This piece closes the crank side of a spinning reel's gearbox and carries one end of the crank axle. Measured in the joint plane from the point of the spool axis under the crank (x rearward, z toward the rod, y outward), the housing's edge starts at x -13 and spans z -16 to 26, a round 36.4 mm flange of the housing closes the cover's open front (its back leans from x -13.3 in the joint to -13.5 at y 10.8), a separate guard overlaps the tail, and the housing has holes for 2.2 mm tapping screws at x, z (-2.1, 22.5) and (-4.5, -11.3), 2.15 mm locating holes at (-5.4, 22.3) and (-2.1, -14.3), and a 2 mm tapping screw arriving from the far side at (30.8, 0). A 9.9 mm bush with a 1.6 mm key sits at (0, 7.5) from y 8.6 to 14.6 and pushes sideways with up to about 350 N, from hand and gear together, a 25.6 mm gear turns behind it with its back at y 6.3, half of a 2 mm guide rod lies in the joint at z -11.3, and 100,000 splash-proof covers are needed a year.

The cover is a shell with one heavily loaded spot, the bush. Glass-filled nylon (PA6-GF30) suits both: it is moulded in one shot, parted at the joint face, then painted.

The main wall is 1.7 mm, with its inside at y 7.1, so the gear's rim clears it by 0.8 mm. A raised panel gives more room round the hub.

The bush sits in a tube with a 1.6 mm wall, inside a cone that runs out to y 14.8. The space between them is cored from inside, which avoids a thick lump yet ties the tube to the cone by a 2 mm end wall. A slot takes the bush's key.

Two 2 mm pegs, 2.5 mm long, locate the cover, so the screws only clamp. Their heads sit in 4.8 mm counterbores. At the tail a 4 mm deep rim carries on under the guard and takes the third screw in a 1.6 mm pilot hole. A half-round groove holds the guide rod.

The cover is open at the front, where its edge leans with the housing's flange and stands 0.1 mm off it from joint to panel. With its draft the other way, the slit would widen to 0.5 mm at the panel, so the mould half that shapes the inside shapes this edge too. At the tail, beyond the 4 mm deep rim, the cover's edge only butts against the guard, with a slit of some 0.1 mm. Neither slit is splash-proof by itself, so soft silicone sealant fills both, and coats the plain joint face, at assembly. Whoever opens the gearbox must renew it.

The part in CadQuery (millimetres):

```python
"""Side cover. x and z run as in the brief, but outward is -y here."""

from math import copysign, radians, tan
import cadquery as cq

DRAFT = 1
CLEARANCE = 2.4
COUNTERBORE = 4.8
SMALL_PILOT = 1.6
CRANK_Z = 7.5
BUSH_D = 10
BUSH_SEAT = 8.6
KEY_W, KEY_R, KEY_LENGTH = 1.6, 5.5, 3
ROD_Z, ROD_D, ROD_X, ROD_LENGTH = -11.3, 2, -1.4, 28
FRONT_X = -13.2
BOTTOM = -16.3
FLOOR_Z = -13.7
NEAR = 8.8
PANEL = 10.8
BOSS_Y = 14.8
WALL = 1.7
SEAM = [(-7.3, 25.9), (18, 19.4)]
TUB = [(-14.5, BOTTOM), (28, BOTTOM), (28, 11), SEAM[1], SEAM[0], (-7.6, 20.4, 9), (-14.5, 16)]
TUB_BEVEL = [2, 0, 0, 0, 0.8, 1.2, 0]
ROOM = [(FRONT_X, FLOOR_Z), (30, FLOOR_Z), (30, 16.6), (15, 16.6, 2), (11.5, 19.2, 5), (-3, 21.3, 12), (FRONT_X, 14.7)]
PANEL_FOOT = [(-14.5, -14.5), (30, -14.5), (30, 0), (14.5, 18.6, 17), (-3, 22.3, 12), (-14.5, 12.2)]
PANEL_BEVEL = [1.6, 0, 2.2, 2.2, 2.2, 0]
TAIL = [(8, BOTTOM), (25.7, BOTTOM + 0.3, 4.5), (35.5, -0.7, 4.5), (29.5, 9, 20), (8, 35)]
GUARD_EDGE = [(45, -20), (45, 30), (19, 30), (13.2, 25.2), (21.8, 11.2, 30), (26.6, 1.8, 4), (20.6, -8.4, 25), (14, -14.4), (14, -20)]
GUARD_WALL = 1.2
STRAP = 4
COVER_SCREWS, COVER_SEAT = [(-2.1, 22.5), (-4.5, ROD_Z)], -7.4
COVER_PEGS, COVER_PEG_D, COVER_PEG_H = [(-5.4, 22.3), (-2.1, -14.3)], 2, 2.5  # they locate the side cover
GUARD_SCREW = (30.8, 0)


def outline(points, y):
    """A polygon of (x, z) points at y; a third number rounds that corner."""
    face = cq.Face.makeFromWires(cq.Wire.makePolygon([cq.Vector(*p[:2]) for p in points], close=True))
    for u, v, r in (p for p in points if len(p) > 2):
        corner = min(face.Vertices(), key=lambda c: (c.Center() - cq.Vector(u, v)).Length)
        face = face.fillet2D(r, [corner])
    return face.outerWire().moved(cq.Location(cq.Plane.named("XZ", (0, y, 0))))


def inset(points, by):
    """An anticlockwise polygon with each side moved in by its own amount."""
    by = by if isinstance(by, list) else [by] * len(points)
    ways = [(cq.Vector(*b[:2]) - cq.Vector(*a[:2])).normalized() for a, b in zip(points, points[1:] + points[:1])]
    moved = [
        cq.Vector(*p[:2]) + (ways[k] * by[k - 1] - ways[k - 1] * by[k]) * (1 / ways[k - 1].cross(ways[k]).z)
        for k, p in enumerate(points)
    ]
    return [(m.x, m.y, *(max(r - b, 0.5) for r in p[2:])) for m, p, b in zip(moved, points, by)]


def box(u0, u1, v0, v1, *corner):
    return [(u0, v0, *corner), (u1, v0, *corner), (u1, v1, *corner), (u0, v1, *corner)]


def tiers(levels):
    """A ruled loft through (y, polygon) levels."""
    return cq.Workplane(obj=cq.Solid.makeLoft([outline(points, y) for y, points in levels], True))


def pad(y0, y1, points, taper=DRAFT):
    """A polygon carried from y0 to y1, narrowing by the taper."""
    return tiers([(y0, points), (y1, inset(points, abs(y1 - y0) * tan(radians(taper))))])


def peg(y0, y1, at, d, taper=DRAFT):
    """A round boss or hole from y0 to y1, narrowing by the taper."""
    height = abs(y1 - y0)
    base, way = cq.Vector(at[0], y0, at[1]), cq.Vector(0, copysign(1, y1 - y0), 0)
    if taper:
        solid = cq.Solid.makeCone(d / 2, d / 2 - height * tan(radians(taper)), height, base, way)
    else:
        solid = cq.Solid.makeCylinder(d / 2, height, base, way)
    return cq.Workplane(obj=solid)


def spin(profile):
    """Revolves a profile of (radius, y) points about the crank axle."""
    return cq.Workplane("XY", origin=(0, 0, CRANK_Z)).polyline(profile).close().revolve(360, (0, 0, 0), (0, 1, 0))


def strap():
    """The rim that carries the cover on under the guard."""
    inside = inset(TAIL, 2 * GUARD_WALL)
    opening = [
        (5, FLOOR_Z), (24.3, FLOOR_Z), (25.4, -12.6), (25.4, -9.3), (27, -9.3), inside[2][:2], inside[3][:2],
        (19.8, 16.6), (16.5, 16.6), (16.5, 30), (5, 30),
    ]
    return (
        pad(0, -STRAP, inset(TAIL, GUARD_WALL + 0.1))
        .cut(pad(-STRAP, 0, opening))
        .union(peg(0, -STRAP, GUARD_SCREW, 4.6))
        .intersect(cq.Workplane("XZ").polyline(box(12, 40, -20, SEAM[1][1])).close().extrude(STRAP))
    )


def make_side_cover():
    floor = NEAR - WALL
    panel_floor = WALL - PANEL

    # The outside of the gearbox half, with its raised panel
    cover = tiers([(0, TUB), (-NEAR / 2, inset(TUB, 0.06)), (-NEAR, inset(TUB, [b + 0.12 for b in TUB_BEVEL]))])
    cover = cover.union(tiers([(0.5 - NEAR, PANEL_FOOT), (-PANEL, inset(PANEL_FOOT, [b + 0.1 for b in PANEL_BEVEL]))]))

    # The cone round the axle
    cover = cover.union(spin([(0, 1 - PANEL), (10.6, 1 - PANEL), (8.7, -BOSS_Y), (0, -BOSS_Y)]))

    # Takes away what the rear guard replaces
    cover = cover.cut(tiers([(-14, inset(GUARD_EDGE, -0.2)), (0, GUARD_EDGE), (14, inset(GUARD_EDGE, -0.2))]))

    # The inside, open at the front, and the inside of the raised panel
    cover = cover.cut(tiers([(0.5, inset(ROOM, [0] * 6 + [-1])), (-floor, inset(ROOM, [0.12] * 6 + [-1]))]))
    cover = cover.cut(
        tiers([
            (-floor, inset(PANEL_FOOT, [1.6, -1, 3, 3, 3, -1])),
            (panel_floor, inset(PANEL_FOOT, [2.8, -1, 4, 4, 4, -1])),
        ])
    )

    # Bush seat and its key
    cover = cover.union(peg(panel_floor, -BUSH_SEAT, (0, CRANK_Z), 14, 0))
    cover = cover.cut(
        spin([
            (0, 1 - floor), (8.3, 1 - floor), (7.7, 2 - BOSS_Y), (6.65, 2 - BOSS_Y), (6.55, -BUSH_SEAT),
            (BUSH_D / 2, -BUSH_SEAT), (BUSH_D / 2, -BOSS_Y - 1), (0, -BOSS_Y - 1),
        ])
    )
    key = box(0, KEY_R + 0.15, CRANK_Z - KEY_W / 2 - 0.15, CRANK_Z + KEY_W / 2 + 0.15)
    cover = cover.cut(pad(-BUSH_SEAT, -BUSH_SEAT - KEY_LENGTH - 0.3, key))

    # Takes the lower cover screw and the front of the guide rod
    cover = cover.union(pad(panel_floor, 0, box(COVER_SCREWS[1][0] - 2.3, 1.2, FLOOR_Z - 0.5, ROD_Z + 2.2, 1), 0.6))
    cover = cover.union(peg(panel_floor, panel_floor + 3, COVER_SCREWS[1], 7.2))

    cover = cover.union(strap())

    # Front face, 0.1 mm off the housing's flange and leaning with it; sealant fills the slit
    cover = cover.cut(
        cq.Workplane("XY", origin=(0, 0, -20))
        .polyline([(-20, 1), (FRONT_X, 1), (FRONT_X, 0), (FRONT_X - 0.3, -20), (-20, -20)])
        .close()
        .extrude(50)
    )

    for at in COVER_SCREWS:
        cover = cover.cut(peg(0, -NEAR, at, CLEARANCE + 0.1, 0.6))
        cover = cover.cut(peg(COVER_SEAT, COVER_SEAT - 5, at, COUNTERBORE, -DRAFT))
    for at in COVER_PEGS:
        cover = cover.union(peg(0, COVER_PEG_H, at, COVER_PEG_D))
    cover = cover.cut(peg(0, -STRAP, GUARD_SCREW, SMALL_PILOT, 0))

    # Guide rod
    return cover.cut(cq.Workplane("YZ", origin=(ROD_X, 0, ROD_Z)).circle(ROD_D / 2).extrude(ROD_LENGTH + 2))


result = make_side_cover()
```
